We need the middle bone of a robot finger, 5,000 a year. Take the middle joint's axis as datum, x toward the fingertip, y toward the palm.

At the datum an M2.5 screw clamps a brass bush, flange 7 mm, against the thumb-side face; the first phalanx turns on it. On the opposite face, 17 mm out at 194°, another M2.5 screw clamps the bush of the link that folds this joint. That link pushes with up to 53 N, on a lever of 14.6 mm, when the finger is blocked.

At x = 22 comes the tip joint. The fingertip's half there is a disc of 5.5 mm radius, 1.7 thick, on the little-finger side. Both bones must lie flush in one 3 mm plane. Its pivot is a brass sleeve, 3.94 across and 1.45 long, with its flange on the thumb side. The fingertip folds 63° toward the palm and carries a pad of 3.2 mm radius, 11 mm from the joint at 61° to its own line.

A flat lever with three holes is a laser-cut plate: 3.04 mm 6061-T6, with holes drilled in a jig and an anodised finish.

The tip end is milled to a 1.3 mm half-lap, which with the fingertip's 1.7 leaves 0.04 mm between them. On the 1.45 sleeve it has 0.15 of end play. The milled pocket has a 6 mm radius round a 5.5 disc, and a 0.38 radius at its root to spare the thin half. The bore is reamed to 4.00 and countersunk 0.3, which clears the radius under the bush's flange.

A hollow in the palm edge, just before the lap, gives the fingertip's pad room as it folds in.

The link's push puts 53 × 14.6 = 770 N mm on the section at the middle joint. That is 10 mm wide with a 2.6 hole: about 16 MPa. The tail's hole is countersunk on the thumb side, so its screw lies flush.

Sideways the lap is the weak point of this piece.

The model, in build123d:

```python
"""Middle phalanx."""

import math
from build123d import *

PLATE = 3.04  # thickness
MOUTH = 0.3  # lead-in chamfer of the tip joint's bore
SUNK_HEAD = 5.6  # ISO 10642 M2.5
MIDDLE_L = 22
Z_ARM = (17, 194)
JOINT_R = 5
LAP_R = 5.5
TAIL_R = 3.7
LAP_ROOM = 6
LAP_ROOT_R = 0.38
MIDDLE_LAP = 1.3
BORE = 4
BUSH_HOLE = 2.6
UP = (Align.CENTER, Align.CENTER, Align.MIN)


def polar(radius, angle):
    return Vector(radius * math.cos(math.radians(angle)), radius * math.sin(math.radians(angle)))


def heading(v):
    return math.degrees(math.atan2(v.Y, v.X))


def tangent_outline(circles):
    """A face bounded by arcs (centre, radius) and the tangents between them, anticlockwise; a negative radius is a hollow."""
    rings = [(Vector(centre), radius) for centre, radius in circles]
    pairs = list(zip(rings, rings[1:] + rings[:1]))
    normals = [heading(b - a) - math.degrees(math.acos((ra - rb) / (b - a).length)) for (a, ra), (b, rb) in pairs]
    with BuildSketch(mode=Mode.PRIVATE) as sketch:
        with BuildLine():
            for k, ((a, ra), (b, rb)) in enumerate(pairs):
                come, go = normals[k - 1], normals[k]
                sweep = (go - come) % math.copysign(360, ra)
                ThreePointArc(a + polar(ra, come), a + polar(ra, come + sweep / 2), a + polar(ra, go))
                Line(a + polar(ra, go), b + polar(rb, go))
        make_face()
    return sketch.sketch


def fitted_hole(d):
    """A reamed hole with a lead-in, which also clears the radius under a bush's flange."""
    CounterSinkHole(d / 2, d / 2 + MOUTH, counter_sink_angle=90)


def lap_room():
    """What a half-lap takes away, with the radius that it leaves at its root."""
    with BuildPart(mode=Mode.PRIVATE) as room:
        Cylinder(LAP_ROOM, PLATE, align=UP)
        fillet(room.edges().filter_by(GeomType.CIRCLE), LAP_ROOT_R)
    return room.part


tail, room = polar(*Z_ARM), lap_room()
outline = [(tail, TAIL_R), ((4, -35), -30), ((MIDDLE_L, 0), LAP_R), ((MIDDLE_L - 6.5, 6), -3.2), ((0, 0), JOINT_R)]
with BuildPart() as phalanx:
    extrude(tangent_outline(outline), amount=PLATE)
    Hole(BUSH_HOLE / 2)
    with Locations(tail + Vector(0, 0, PLATE)):
        CounterSinkHole(BUSH_HOLE / 2, SUNK_HEAD / 2, counter_sink_angle=90)
    with Locations((MIDDLE_L, 0, -MIDDLE_LAP)):
        add(room, mode=Mode.SUBTRACT)
    with Locations((MIDDLE_L, 0, PLATE)):
        fitted_hole(BORE)

result = phalanx.part
```
